Design the piece that closes the right side and top of a claw crane's prize chute, and keeps toys and hands away from the wiring beside it.

- Axes from the floor under the cabinet's middle: x right, y back, z up, mm.
- The deck lies at z 790 and carries 80 N of toys. Its mouth ends at x -89 on this side, and the deck needs support along that edge.
- Deck ledges already stand at the front, up to y -316, and at the back, from y 130.
- Front panel's inside face is at y -369; the chute's back wall is at y 130.
- The slide opposite rises from x -160, z 105 to x -372, z 470. Its floor ends at x 160.
- Toys are up to 300 mm long.
- A stiffening channel behind the front panel, 172 wide, has its foot at z 581.
- A 3.6 mm lamp lead crosses at x 160, y -356, z 280.
- 300 a year, indoors.

Three bends in one 1 mm DC01 sheet do the whole job, so it is laser-cut, folded and welded in, then coated with the base.

- The upper wall stands at x -88, 1 mm behind the mouth's edge, so toys do not catch.
- It turns right at z 580. From that corner to the slide is about 302 mm, so a 300 mm toy passes; a lower corner would close the gap.
- The top runs to x 160 and meets the foot of the stiffening channel.
- The right wall goes down to z 97, past the slide's floor, which gives a corner to weld.
- A 16 mm flange at z 790 carries the deck's free edge. It runs from y -314 to 128, 2 mm short of the ledge at each end, so the supports do not overlap.
- An 11 mm hole takes a grommet for the lamp lead.

The part in FreeCAD (millimetres):

```python
"""Chute hood."""

import math
import FreeCAD as App
import Part
from FreeCAD import Vector

X = Vector(1, 0, 0)
GROMMET_HOLE = 11
DEPTH = 900
CONSOLE_DEPTH = 160
HD = (DEPTH - CONSOLE_DEPTH) / 2
T = 1
SILL, LEDGE, DECK_Z = 34, 20, 790
INNER_Y = HD - SILL
CHUTE_RIGHT = -88
CHUTE_BACK = 130
MOUTH_FRONT = LEDGE - INNER_Y
BAY_X, BAY_Z, CHUTE_TOP = 160, 105, DECK_Z - 2
HOOD_Z = 580
RING_Z = 308
RING_LEAD_Y, RING_LEAD_Z = 14 - HD, RING_Z - 28


def pierce(shape, points, d, way, depth=8):
    """Round holes, centred on the points."""
    for p in points:
        shape = shape.cut(Part.makeCylinder(d / 2, depth, p - way * (depth / 2), way))
    return shape


def left(way):
    """The direction to the left of way, in the plane of x and z."""
    return Vector(-way.z, 0, way.x)


def fold(y, points, t, length):
    """Folded sheet: points (x, z) run along one face, the metal lies to their left. It runs from y toward -y; the inside radii are t."""
    points = [Vector(x, y, z) for x, z in points]
    ways = [(b - a).normalize() for a, b in zip(points, points[1:])]
    edges, starts, ends = [], [], []
    for shift in (0, t):
        here = points[0] + left(ways[0]) * shift
        starts.append(here)
        for corner, u, v in zip(points[1:], ways, ways[1:]):
            turn, half = math.copysign(1, u.x * v.z - u.z * v.x), u.getAngle(v) / 2
            r = 2 * t if turn > 0 else t
            centre = corner - u * (r * math.tan(half)) + left(u) * (r * turn)
            arc = [centre - left(w) * (r * turn - shift) for w in (u, (u + v).normalize(), v)]
            edges += [Part.makeLine(here, arc[0]), Part.Arc(*arc).toShape()]
            here = arc[2]
        end = points[-1] + left(ways[-1]) * shift
        edges.append(Part.makeLine(here, end))
        ends.append(end)
    edges += [Part.makeLine(*starts), Part.makeLine(*ends)]
    profile = Part.Face(Part.Wire(Part.sortEdges(edges)[0]))
    return profile.extrude(Vector(0, -length, 0))


hood = fold(CHUTE_BACK, [(CHUTE_RIGHT, CHUTE_TOP), (CHUTE_RIGHT, HOOD_Z), (BAY_X, HOOD_Z), (BAY_X, BAY_Z - 8)], T, HD - T + CHUTE_BACK)
hood = hood.fuse(fold(CHUTE_BACK - 2, [(CHUTE_RIGHT + 16, DECK_Z), (CHUTE_RIGHT, DECK_Z), (CHUTE_RIGHT, DECK_Z - 10)], T, CHUTE_BACK - MOUTH_FRONT - 4)).removeSplitter()  # carries the deck
hood = pierce(hood, [Vector(BAY_X, RING_LEAD_Y, RING_LEAD_Z)], GROMMET_HOLE, X)

result = hood
Part.show(result)
```
